A pressing screw in a fruit juicer needs a front bearing. Take the inner end wall of the aluminium housing as datum.

The seat in that wall is 8.0 mm in diameter and 10.7 mm deep, with a small entry chamfer. The screw's steel journal is 5.8 mm, reaches 8 mm past the wall and is pointed over its last 1.5 mm. The screw's end face, 14.8 mm across, stands 2 mm off the wall. If the screw creeps forward, the bearing must stop it after 1 mm. A pulp port opens in the wall 5 mm below the axis and must stay clear.

Speed is 200 rpm in runs of 10 minutes, wet with juice. Allow 90 N of side load, from 3 bar on one lead of the screw. Juice must not collect behind the bearing. Quantity: 100,000 a year.

Acetal runs on steel without grease and moulds to size, so the bearing is one injection-moulded cup. Its closed floor, 0.9 mm thick, keeps juice from passing through to the seat behind it.

The outside is 8.1 mm, a 0.1 mm press fit. The bore is 6.05 mm at the floor and opens by half a degree for the mould pin. Pressing closes it by about 0.1 mm, which leaves 0.15 mm of play at the floor. A countersink catches the journal's point when the user pushes the screw in blind.

A collar 10 mm across and 1 mm thick seats on the wall, just clears the port and stops the screw after its 1 mm. The floor lies 9.3 mm deep, beyond the journal's 9 mm at full float. The side load gives 90 / (5.8 × 6.6) = 2.4 MPa at 0.06 m/s. Wear is to be tested.

The model, in FreeCAD:

```python
"""Nose bush. A cup, so that no juice gets behind it; z = 0 is the underside of the collar."""

from math import radians, tan
import FreeCAD as App
import Part
from FreeCAD import Vector

BUSH_BORE, BUSH_DRAFT, BUSH_D, BUSH_LEAD = 6.05, 0.5, 8.1, 0.9  # the bore closes by 0.1 in the seat
BUSH_COLLAR_D, BUSH_COLLAR_T, BUSH_L, BUSH_FLOOR = 10, 1, 10.2, 0.9


def bush_bore():
    """With a countersink that catches the journal's point."""
    floor = BUSH_FLOOR - BUSH_L
    mouth = BUSH_BORE / 2 - floor * tan(radians(BUSH_DRAFT))
    lead_z = BUSH_COLLAR_T - BUSH_LEAD
    bore = Part.makeCone(BUSH_BORE / 2, mouth, lead_z - floor, Vector(0, 0, floor))
    bore = bore.makeFillet(0.4, [e for e in bore.Edges if e.BoundBox.ZMax < floor + 0.01])
    countersink = Part.makeCone(mouth, mouth + BUSH_LEAD, BUSH_LEAD, Vector(0, 0, lead_z))
    return bore.fuse(countersink)


tip = Part.makeCone(BUSH_D / 2 - 0.3, BUSH_D / 2, 0.8, Vector(0, 0, -BUSH_L))
body = Part.makeCylinder(BUSH_D / 2, BUSH_L - 0.8, Vector(0, 0, 0.8 - BUSH_L))
collar = Part.makeCylinder(BUSH_COLLAR_D / 2, BUSH_COLLAR_T)

result = body.multiFuse([tip, collar]).cut(bush_bore())
Part.show(result)
```
